At the free end of a robot's crosswise beam two belts turn round return pulleys. Operators stand close by, so the end needs a cover. Datum: the beam's end face, y outward; x = 0 at the rail face; z from the beam's middle.

- Beam: x -80 to 0, z -85 to 85. A groove in its top and one in its bottom, x -66 to -18 and 10 mm deep, each take a 25 mm wide belt along the middle.
- Tensioner block: 12 mm proud of the rail face, from y = -30 to 50, z -79 to 79. A pad on it, 1.15 mm high, has two M5 threads at y = -23, z = ±30.
- Pulleys: axes at y = 35, z = ±65.4, flanges 46 mm across. The belts' backs reach z = ±87.
- Rail stops begin at y = -38.
- Fingers must stay out, and the cover survives a bump against a machine guard.
- It comes off along the beam to set belt tension.
- 120 a year, in a strong visible colour.

This is a deep cup, and formed sheet would thin at its corners, where the bumps land. Injection moulding keeps about 3 mm of ABS everywhere. At 120 a year that only pays with a simple tool, so the cap has no undercut: all walls draft 1 degree toward the mouth, a two-plate mould with a stepped parting line is enough, and the two 6 mm screw holes are drilled in a jig.

The cap is 104 mm deep at its front and back. There its mouth lies at y = -32, overlapping the beam and stopping 6 mm short of the rail stops. Above and below the stops it reaches 40 mm further, to y = -72. Inside, it is 90 mm high from the middle at the tensioner's end, which leaves 3 mm over the belts' backs. Beyond that the walls slope in to a smaller end face, so a bump slides off.

Corners have R4.5 to R5 outside and 3 mm less inside, which keeps the wall even. Because of the draft, the wall stands off the tensioner at the screws; the pad fills that gap to about 0.1 mm, so tightening doesn't bend the cap.

A plain mouth at y = -32 wouldn't keep fingers out. It would leave a hole of about 12 x 13 mm at each front corner, above and below the tensioner, and 11.5 mm on both sides of each belt in its groove. The pulleys' flanges begin 44 mm behind it, and ISO 13857 asks for at least 80 mm behind such openings. So six ribs run inside the cap from the mouth to the closed end: one in each front corner, and one on each side of each belt. At y = -32 they leave gaps of under 8 mm, for which 20 mm is enough.

Under each belt 8.5 mm stays open, because a rib there would strike the pulley when the cap comes off. Such a slot needs 80 mm again. That is why the mouth reaches further above and below: from y = -72 it is 84 mm to the flanges.

The ribs clear the tensioner by 0.9 mm and the flanges by 1.9 mm. They draft half a degree a side, from 1 mm thick at the mouth to 3.4 mm at the closed end. There they are thicker than the wall that they stand on, so sink marks will show outside.

The model, in build123d:

```python
"""Crosswise cap. x from the rail face, z from the beam's middle; the beam's end face lies at y = -1150, and outward is -y."""

import math
from types import SimpleNamespace as Sizes
from build123d import *

BELT_5M = Sizes(name="5M", pitch=5, back=1.5, tooth=2, root=3, teeth=26, pulley=40.2, flange=46, idler=60, apart=84, wrap=155, grams=100)
CAP_WALL = 3
CAP_DRAFT = 1
CAP_LEAN, CAP_EDGE = math.tan(math.radians(CAP_DRAFT)), 1.5 * CAP_WALL  # half a wall of radius is left inside
CROSS_W = 80
CROSS_H = 170
CROSS_BELT_BACK = CROSS_H / 2 + 2
CROSS_PULLEY_Z = CROSS_BELT_BACK - BELT_5M.back - BELT_5M.pulley / 2
TENSIONER_Y = (-1200, -1155, -1120)
TENSIONER_T = 12
CROSS_CAP_Y = (-1222, -1078)
CROSS_CAP_NOTCH = (-1118, 72, 76)  # the mouth at front and back, and how far from the middle the longer rim begins: there, and at its end
CROSS_CAP_RIBS = ((-60, -24, 5), 81, 1)  # beside the belts and in the front corners; lower edge and thickness at the rim
CROSS_CAP_BOLTS = ((-1127,), (-30, 30))
CROSS_CAP_ROOM = CROSS_PULLEY_Z + BELT_5M.flange / 2 + 1.6  # 3 clear of the belts' backs
WAYS = {"+X": (1, 0, 0), "-X": (-1, 0, 0), "+Y": (0, 1, 0), "-Y": (0, -1, 0), "+Z": (0, 0, 1), "-Z": (0, 0, -1)}
CUT = Mode.SUBTRACT


def pair(apart, middle=0):
    return middle - apart / 2, middle + apart / 2


def grid(firsts, seconds):
    return [(a, b) for a in firsts for b in seconds]


def frame(origin, z="+Z", x=None):
    """A place whose z and x point along the ways named."""
    return Plane(origin, x_dir=WAYS[x or ("+Y" if z[1] == "X" else "+X")], z_dir=WAYS[z]).location


def on(face, level, spots):
    """Places on the face that looks along a way; spots give the other two coordinates."""
    k = "XYZ".index(face[1])
    return [frame((*spot[:k], level, *spot[k:]), face) for spot in spots]


def raised(places, height):
    return [p * Pos(0, 0, height) for p in places]


def outline(points):
    """A polygon; a third number rounds that corner."""
    with BuildSketch() as sketch:
        Polygon(*[p[:2] for p in points], align=None)
        for p in points:
            if len(p) > 2 and p[2]:
                fillet(sketch.vertices().sort_by_distance((*p[:2], 0))[0], p[2])
    return sketch.sketch


def oblong(us, vs, r=0):
    (u0, u1), (v0, v1) = sorted(us), sorted(vs)
    return outline([(u0, v0, r), (u1, v0, r), (u1, v1, r), (u0, v1, r)])


def across(axis, level):
    """The sketch plane square to an axis: (y, z) across X, (x, z) across Y, (x, y) across Z."""
    return {"X": Plane.YZ.offset(level), "Y": Plane.XZ.offset(-level), "Z": Plane.XY.offset(level)}[axis]


def prism(sketch, axis, span, mode=Mode.ADD):
    extrude(across(axis, min(span)) * sketch, abs(span[1] - span[0]), dir=WAYS["+" + axis], mode=mode)


def disc(d, zs, mode=Mode.ADD, places=(Location(),)):
    with Locations(*raised(places, sum(zs) / 2)):
        Cylinder(d / 2, abs(zs[1] - zs[0]), mode=mode)


def drill(places, d, depth):
    disc(d, (-depth, 0), CUT, places)


def crosswise_cap_body(inset):
    (y0, y1), out = CROSS_CAP_Y, CAP_WALL - inset
    knee = TENSIONER_Y[0] - out / 3

    def section(y, wider, higher):
        return across("Y", y) * oblong((-CROSS_W - 0.5 - wider, TENSIONER_T + wider), pair(2 * (CROSS_CAP_ROOM + higher)), 2 + out)

    with BuildPart() as body:
        mouth = out + (y1 - knee) * CAP_LEAN
        loft([section(y1, mouth, mouth), section(knee, out, out), section(y0 + inset, out / 2 - 9, out / 2 - 14)], ruled=True)
        for y in (knee, y0 + inset):
            fillet(body.edges().filter_by_position(Axis.Y, *pair(1, y)), CAP_EDGE - inset)
    return body.part


def crosswise_cap_room():
    """The room inside the cap, less the ribs that keep fingers out. They thin toward the mouth, half a degree a side."""
    (y0, y1), (xs, low, thin) = CROSS_CAP_Y, CROSS_CAP_RIBS

    def section(y, x, end):
        grown = (y1 - y) * CAP_LEAN
        return across("Y", y) * oblong(pair(thin + grown, x), (end * (low - grown / 2), end * CROSS_H))

    with BuildPart() as room:
        add(crosswise_cap_body(CAP_WALL))
        for x, end in grid(xs, (-1, 1)):
            loft([section(y1 + 1, x, end), section(y0, x, end)], ruled=True, mode=CUT)
    return room.part


def crosswise_cap_moulding():
    (mouth, near, far), rim = CROSS_CAP_NOTCH, CROSS_CAP_Y[1] + 1
    with BuildPart() as cap:
        add(crosswise_cap_body(0))
        add(crosswise_cap_room(), mode=CUT)
        prism(outline([(mouth, -near, 5), (rim, -far), (rim, far), (mouth, near, 5)]), "X", (-2 * CROSS_W, CROSS_W), CUT)  # room for the rail stops
    return cap.part


with BuildPart() as cap:
    add(crosswise_cap_moulding())
    drill(on("-X", TENSIONER_T, grid(*CROSS_CAP_BOLTS)), 6, 2 * CAP_WALL)

result = cap.part
```
